We need a nut that holds a belt pulley on the tapered end of a grinding spindle. The taper is 1:5 and about 50 mm across at its middle, with no key, so the nut's pull alone makes the joint grip. Starting torque reaches 45 N m, and the spindle runs at 1800 rpm.

Zero is the pulley's outer face, where its tapered hole is 44.6 mm wide. The spindle's thread, M30 x 1.5 right-hand, runs from 1 to 21 mm, and the spindle ends at 22 mm. The belt cover's inner face is at 36 mm. With that cover off, the fitter reaches the nut only from the end. It lives in a dry, closed belt guard. 120 a year.

The joint needs about 3 kN of pull. 45 N m at a 25 mm radius is 1800 N; with friction of 0.15 that takes 12 kN on the taper, and pressing it home costs a quarter of that along the axis.

A round nut suits the speed, since it adds no imbalance. It is turned from C45 and blackened. At 50 mm diameter, less a 1 mm chamfer, it bears on the pulley from 44.6 to 48 mm, about 247 mm², or 12 MPa. The ring is narrow, so the chamfer must not grow.

A height of 20 mm engages 19 mm of thread and stays 16 mm short of the cover. Four blind holes of 5 mm, 8 mm deep on a 40 mm circle, take a pin spanner from the end.

The part in OpenSCAD (millimetres):

```openscad
// Pulley nut.

$fn = 96;
eps = 0.01;

SPINDLE_THREAD = [30, 1.5];  // diameter, pitch
SPINDLE_NUT_H = 20;

nut_d = 50;
edge = 1;
pin_hole_d = 5;
pin_hole_depth = 8;
pin_circle_d = 40;
pin_holes = 4;

// A ring along z, with both outer edges chamfered.
module ring(d, h, hole, edge) {
    rotate_extrude()
        polygon([
            [hole / 2, 0],
            [d / 2 - edge, 0],
            [d / 2, edge],
            [d / 2, h - edge],
            [d / 2 - edge, h],
            [hole / 2, h]
        ]);
}

// A blind hole down from z = 0, with the drill's conical tip below its depth.
module drilled(d, depth) {
    rotate_extrude()
        polygon([
            [0, eps],
            [0, -depth - 0.3 * d],
            [d / 2, -depth],
            [d / 2, eps]
        ]);
}

difference() {
    ring(nut_d, SPINDLE_NUT_H, hole = SPINDLE_THREAD[0], edge = edge);

    for (k = [0 : pin_holes - 1])
        rotate([0, 0, 360 * k / pin_holes])
            translate([pin_circle_d / 2, 0, SPINDLE_NUT_H])
                drilled(pin_hole_d, pin_hole_depth);
}
```
